Each end of a walking robot's pelvis beam needs a stop that keeps a battery case from sliding off. It comes off whenever the battery does. Twenty a year.

Take the beam's mid-plane and lower edge as datum.
- The beam is 25 mm high and 6 mm thick. Its end has captive M3 nuts at 7 and 19 mm up, on the mid-plane, 4 mm in; a screw may enter by 9 mm.
- The case's open end is 17 mm deep and 52 mm high. Its centre lies 12.5 mm ahead of the mid-plane, and it starts 8 mm below the datum edge. Its hooks reach 4.8 mm behind the mid-plane.
- The pack inside ends flush with the case, but from 31.5 mm up its cap and lead stand out. Keep clear of them.

Pack and case weigh 0.1 kg. This is also the robot's outermost part: lying on its side, the robot rests on it with up to 14 N.

The block has to cover the case's rim and hooks, stay below the pack's cap and take knocks. I cut it by laser from 12 mm clear acrylic, then drill it in a jig.

It is 32 × 34 mm. It runs from 22 mm ahead of the beam's mid-plane to 10 mm behind it, so it stops case and hooks together. Its top is 27 mm up, 4.5 mm short of the cap and the lead.

Two 3.4 mm holes match the beam's nuts. An M3 × 20 screw passes 12 mm of block and enters the beam by 8 mm, within the 9 mm allowed. Two screws also keep the block from turning.

A 12 × 26 mm window in front of the pack saves weight. It is narrower than the 17 mm case, so the rim still bears on solid sheet. The corners are rounded to 5 mm, because hands and floor meet them first.

CAD program (FreeCAD, mm):

```python
"""End block, seen along the beam: x runs to the robot's rear, y up. The beam's mid-plane lies at x = -30, its lower edge at y = 11."""

import FreeCAD as App
import Part
from FreeCAD import Vector

THICK = 6
BLOCK = 12
WEB = 3
M3_CLEAR = 3.4
BEAM_Y = -30
BEAM_FRONT = BEAM_Y - THICK / 2
END_SCREW_Z, END_Y, END_Z, END_CORNER, END_WINDOW = (18, 30), (-52, -20), (4, 38), 5, (12, 26)
CASE_D = 17
SLIDE = 0.3
CASE_DOUBLER = 0.7
CASE_Y = BEAM_FRONT - SLIDE - CASE_DOUBLER - CASE_D / 2


def span(x0, x1, y0, y1, corner):
    """A block between two corners, its upright edges rounded."""
    box = Part.makeBox(x1 - x0, y1 - y0, BLOCK, Vector(x0, y0, -BLOCK / 2))
    upright = [e for e in box.Edges if e.BoundBox.ZLength > BLOCK / 2]
    return box.makeFillet(corner, upright)


def windows(*openings):
    return [
        span(x - width / 2, x + width / 2, y - height / 2, y + height / 2, WEB)
        for x, y, width, height in openings
    ]


def holes(centres, d):
    return [Part.makeCylinder(d / 2, BLOCK + 2, Vector(x, y, -BLOCK / 2 - 1)) for x, y in centres]


END_HOLES = [(BEAM_Y, z) for z in END_SCREW_Z]

block = span(*END_Y, *END_Z, END_CORNER)
for tool in windows((CASE_Y, sum(END_Z) / 2, *END_WINDOW)) + holes(END_HOLES, M3_CLEAR):
    block = block.cut(tool)

result = block
Part.show(result)
```
